- Job: carry a track's idler disc between two bearings.
- Datum: the disc's mid-plane, z = 0, on the hub's axis.
- Disc: 15 mm thick, 56 mm bore, six 9 mm holes on a 78 mm circle. It must come off while the bearings stay on.
- Bearings: two sealed 6006, 30 x 55 x 13 mm, with inner sides at z = ±18 mm. Inner rings are pressed on; outer rings float in their housings.
- Housings: they begin at z = ±18 mm and end at ±43 mm, with a 31 mm mouth that the hub passes through.
- Both ends are closed by M24 x 1.5 plugs, 14 mm long.
- Load: 4.1 kN radial on the disc, at 240 rpm.
- Mud and water outside the seals.
- Yearly: 600, two per vehicle.

Both bearing seats must run true to each other and to the disc, so flange, spigot and journals are turned from one piece of C45, and the journals are ground to 30.01 mm.

The disc sits on a 56 mm spigot. That is 1 mm more than the bearing's outside, so the disc slides off over a bearing that is still pressed on. A 94 mm flange, 8.5 mm thick, takes six M8 threads and ends 2 mm before the housing.

The hub is 88 mm long and stands 1 mm out of each housing, where the plug seats. A 22.5 mm bore, the tapping size for both plugs, runs right through it. At the bearing's shoulder the moment is 2,050 x 6.5 = 13 Nm, only 7 MPa in the hollow section.

The hub is zinc plated, with the journals masked.

CAD program (CadQuery, mm):

```python
"""Idler hub."""

import cadquery as cq

DISC_T, HUB_D, HUB_PCD, HUB_SCREWS = 15, 56, 78, 6  # a disc comes off its hub over the bearing
SEAT_HALF = 18
SPLINE_RELIEF = 22.5
NOSE_D = 29.8
BALL_BEARING = {6004: (20, 27, 42, 12), 6006: (30, 38.2, 55, 13)}


def half_section(points):
    """Half the section of a round piece, from (diameter, z) points."""
    return cq.Workplane("XZ").polyline([(d / 2, z) for d, z in points]).close()


HUB_BEARING = SEAT_HALF + BALL_BEARING[6006][3]
JOURNAL = 30.01
HUB_TIP = 44
HUB_FLANGE = 94
PLUG_THREAD = 17


def hub_end(tip):
    """From a bearing's shoulder to the end of a hub."""
    return [(36, SEAT_HALF), (JOURNAL, SEAT_HALF), (JOURNAL, HUB_BEARING), (NOSE_D, HUB_BEARING + 1), (NOSE_D, tip - 0.6), (NOSE_D - 1.2, tip)]


def hub_inboard(tip):
    """From the inboard end to the flange."""
    return [*[(d, -z) for d, z in hub_end(tip)[::-1]], (36, -DISC_T / 2), (HUB_D - 1.6, -DISC_T / 2), (HUB_D - 0.04, 0.8 - DISC_T / 2), (HUB_D - 0.04, DISC_T / 2),
            (HUB_FLANGE - 1, DISC_T / 2), (HUB_FLANGE, DISC_T / 2 + 0.5)]


HUB_OUTBOARD = [(HUB_FLANGE, SEAT_HALF - 2.5), (HUB_FLANGE - 1, SEAT_HALF - 2), (36, SEAT_HALF - 2), *hub_end(HUB_TIP)]
PLUG_SEAT = [(24, HUB_TIP), (24, HUB_TIP - PLUG_THREAD), (SPLINE_RELIEF, HUB_TIP - PLUG_THREAD)]  # M24 x 1.5


def hub(tip, bore):
    """Flange and both journals in one piece."""
    return (
        half_section(hub_inboard(tip) + HUB_OUTBOARD + PLUG_SEAT + bore)
        .revolve(360, (0, 0, 0), (0, 1, 0))
        .copyWorkplane(cq.Workplane("XY", origin=(0, 0, HUB_TIP)))
        .polarArray(HUB_PCD / 2, 30, 360, HUB_SCREWS)
        .hole(8)
    )


def make_idler_hub():
    return hub(HUB_TIP, [(d, -z) for d, z in PLUG_SEAT[::-1]])


result = make_idler_hub()
```
